Holds cables on top of a palletizing robot's turning turret. Datum: the turning axis and the turret's top face; ahead, left and up.

- Screwed to the turret by two M6, 60 and 95 mm ahead on the centre line.
- Harness clamp: keeps the bundle on the axis. It seats 30 ahead and faces back; two M5 clearance holes 28 up, 26 to either side.
- Conduit clamp: seats on a face 35 to the right that looks left. Its middle is 34 ahead and 92 up; the conduit rises forward at 40°. Two M5 threads, 52 apart across the conduit.
- Cable clip: one M5 thread on a level face, 58 ahead and 51 left.
- Load: up to 100 N of cable pull at any clamp, in any direction.
- Indoors, card dust. 160 a year.

Three cable holders have to stand in three planes round one pair of screws. One laser-cut sheet of S235, bent twice, does this without a weld, and the clamps keep their places to each other.

I take 5 mm, so that an M5 thread cut straight into the sheet is one diameter long and needs no nut. The foot runs from 30 to 110 mm ahead. Its rear end turns up 40 mm for the harness clamp.

The right edge turns up as a flange for the conduit. It is rooted beside the foot's screws, 51 to 110 ahead, and slants back over the harness clamp to reach a point 34 ahead. A side pull of 100 N at 92 mm bends that root, 59 wide, by 9,200 / 246 = 37 MPa, which is little for this steel.

The clip needs only a flat ear, 24 wide, which reaches 64 to the left in the plane of the foot.

CAD program (CadQuery, mm):

```python
"""Turret bracket."""

import math
import cadquery as cq


def polar(radius, angle, origin=(0, 0)):
    return origin[0] + radius * math.cos(math.radians(angle)), origin[1] + radius * math.sin(math.radians(angle))


CLEAR = {3: 3.4, 4: 4.5, 5: 5.5, 6: 6.6, 8: 9.0, 10: 11.0, 12: 13.5, 16: 17.5}
SHOULDER_OUT, SHOULDER_UP = 150, 300
HARNESS_CLAMP, HANGER_T, HANGER_SCREWS = (30, 60, 6), 5, [(60, 0), (95, 0)]  # clamp: bore, high, its tapped plate
CLAMP_FOOT = (110, 70)
TURRET_BRACKET_H = 28
BRACKET_WING, BRACKET_EAR = [(51, 0), (110, 0), (110, 14), (62, 78), (19, 126), (3, 110), (51, 14)], (24, 64)  # the turret's bracket: outline of its side flange; its ear: wide, reach
LEAD_CLIP_AT = (58, 51)
PAD_Z = 110
CONDUIT_START = (152, 320)
CONDUIT_SEAT = -35
CLAMP_SPAN = 52


def folded(plane, face, high, end, t):
    """The section of an angle: up to high at face, along the floor to end, with a square bend of inside radius t."""
    return (
        cq.Workplane(plane)
        .moveTo(face, high)
        .lineTo(face, 2 * t)
        .tangentArcPoint((2 * t, -2 * t))
        .lineTo(end, 0)
        .lineTo(end, t)
        .lineTo(face + 2 * t, t)
        .tangentArcPoint((-t, t))
        .lineTo(face + t, high)
        .close()
    )


def clamp_bracket(high):
    """An angle that holds a harness clamp on the waist's axis."""
    face, (reach, wide) = HARNESS_CLAMP[1] / 2, CLAMP_FOOT
    screws = (
        cq.Workplane("YZ", origin=(face, 0, 0))
        .pushPoints([(-CLAMP_SPAN / 2, high), (CLAMP_SPAN / 2, high)])
        .circle(CLEAR[5] / 2)
        .extrude(HANGER_T)
    )
    return folded("XZ", face, high + 12, reach, HANGER_T).extrude(wide / 2, both=True).cut(screws)


t, (start, _), (reach, wide), outer = HANGER_T, BRACKET_WING[0], CLAMP_FOOT, CONDUIT_SEAT - HANGER_T

wing = folded("YZ", outer, 2 * reach, 0, t).extrude(2 * reach).intersect(
    cq.Workplane("XZ").polyline(BRACKET_WING).close().extrude(wide)
)

relief = cq.Workplane("XY").box(reach, wide, t, centered=False).translate((start - t, outer + 2 * t - wide, 0))

ear = (
    cq.Workplane("XY")
    .box(BRACKET_EAR[0], BRACKET_EAR[1] - wide / 4, t, centered=(True, False, False))
    .edges("|Z")
    .fillet(6)
    .translate((LEAD_CLIP_AT[0], wide / 4, 0))
)

# the conduit points at the shoulder's axis
conduit_angle = 180 - CONDUIT_START[1]
seat = polar(CONDUIT_START[0], conduit_angle, (SHOULDER_OUT, SHOULDER_UP - PAD_Z))
wing_screws = (
    cq.Workplane("XZ", origin=(0, CONDUIT_SEAT, 0))
    .pushPoints([polar(CLAMP_SPAN / 2, conduit_angle + side, seat) for side in (-90, 90)])
    .circle(5 / 2)
    .extrude(t)
)

hanger_screws = cq.Workplane("XY").pushPoints(HANGER_SCREWS).circle(CLEAR[6] / 2).extrude(t)
ear_screw = cq.Workplane("XY").center(*LEAD_CLIP_AT).circle(5 / 2).extrude(t)

result = (
    clamp_bracket(TURRET_BRACKET_H)
    .cut(relief)
    .union(wing)
    .union(ear)
    .cut(hanger_screws)
    .cut(wing_screws)
    .cut(ear_screw)
)
```
